Background: a headset cup glows in a thin line round its cap, lit by four LEDs on a board inside. The line should look even, not like four dots.

From the cup's centre, z outward:

- LEDs at x ±11, y ±9, on a board whose face is at z 17; leave 1.3 mm above it. The middle of the board is bare.
- Shell floor, z 20 to 22, with 4.4 mm holes over the LEDs and a 4 mm hole in the centre.
- Recess in the shell above the floor: oval, 70 x 58.6, open at z 25.
- Cap: oval, 65.7 x 54.3, its two ends cut flat to 64.8 along x, underside at z 23.4. It clamps this part down. Its two posts, up to 4.6 across, pass through at x ±22, y 0.
- Only the gap round the cap is visible.

400,000 a year; indoor use, no load beyond the clamping.

The light starts near the middle and has to leave at the edge, so this is a light guide, moulded in clear polycarbonate. Four 4 mm pipes pass through the floor and end 1.3 mm above the board.

Above each pipe a 45° cone is sunk into the plate. Light in polycarbonate reflects totally beyond about 39°, so the cone turns it sideways into the 1.4 mm plate without a mirror coating. The plate's rim is cut at 45° too and turns the light outward, into a ring 1.85 wide that fills the gap round the cap. Cones, pipes, edge and both faces of the plate are polished. The ring's face is textured to scatter the light.

A gate on the ring would show as a mark in the glow. The part is fed by a sprue in the middle of its back instead, and the 2.5 mm stub, cut level with the pipes, hangs free in the floor's central hole. Holes of 4.9 mm clear the cap's posts. They also stand in the light's way: near the ends of the ring they cast four shadows, each about 10 mm long and short of roughly a third of the direct light. Whether the texture hides them is still open; light a sample before the texture is settled.

The part in CadQuery (millimetres):

```python
"""Diffuser."""

from math import radians, tan
import cadquery as cq

BOSS_D = 4.4
SPRUE_D = 2.5
CUP_H = 25
CAP_A, CAP_B, CAP_SEAT, GLOW_W, GLOW_T = 35, 29.3, 22, 2, 1.4  # the light ring
CAP_SCREWS = [(-22, 0), (22, 0)]
LED_Z = 17
LEDS, PIPE_D, PIPE_Z = [(x, y) for x in (-11, 11) for y in (-9, 9)], 4, LED_Z + 1.3  # each shines into a light pipe of the diffuser


def post(d, start, end, draft=1):
    """A round boss along z: d across at start, and wider by its draft at end."""
    wide = d + 2 * (end - start) * tan(radians(draft))
    return cq.Solid.makeCone(d / 2, wide / 2, end - start, cq.Vector(0, 0, start), cq.Vector(0, 0, 1))


def light_cone():
    return cq.Solid.makeCone(
        PIPE_D / 2, 0.15, PIPE_D / 2 - 0.15, cq.Vector(0, 0, CAP_SEAT + GLOW_T), cq.Vector(0, 0, -1)
    )


diffuser = (
    cq.Workplane("XY", origin=(0, 0, CAP_SEAT))
    .ellipse(CAP_A - 0.15 - GLOW_T, CAP_B - 0.15 - GLOW_T)
    .workplane(offset=GLOW_T)
    .ellipse(CAP_A - 0.15, CAP_B - 0.15)
    .workplane(offset=CUP_H - CAP_SEAT - GLOW_T)
    .ellipse(CAP_A - 0.15, CAP_B - 0.15)
    .loft(ruled=True)
)
recess = (
    cq.Workplane("XY", origin=(0, 0, CAP_SEAT + GLOW_T))
    .ellipse(CAP_A - GLOW_W, CAP_B - GLOW_W)
    .extrude(3)
)
diffuser = diffuser.cut(recess)

leds = cq.Workplane("XY").pushPoints(LEDS)
pipe = post(PIPE_D, PIPE_Z, CAP_SEAT)
diffuser = diffuser.union(leds.eachpoint(lambda loc: pipe.moved(loc), True))
diffuser = diffuser.union(cq.Workplane(obj=post(SPRUE_D, PIPE_Z, CAP_SEAT)))  # the sprue is cut level with the pipes, where its end stands free
diffuser = diffuser.cut(leds.eachpoint(lambda loc: light_cone().moved(loc), True))

screw_holes = (
    cq.Workplane("XY", origin=(0, 0, LED_Z))
    .pushPoints(CAP_SCREWS)
    .circle((BOSS_D + 0.5) / 2)
    .extrude(CUP_H - LED_Z)
)
diffuser = diffuser.cut(screw_holes)

result = diffuser
```
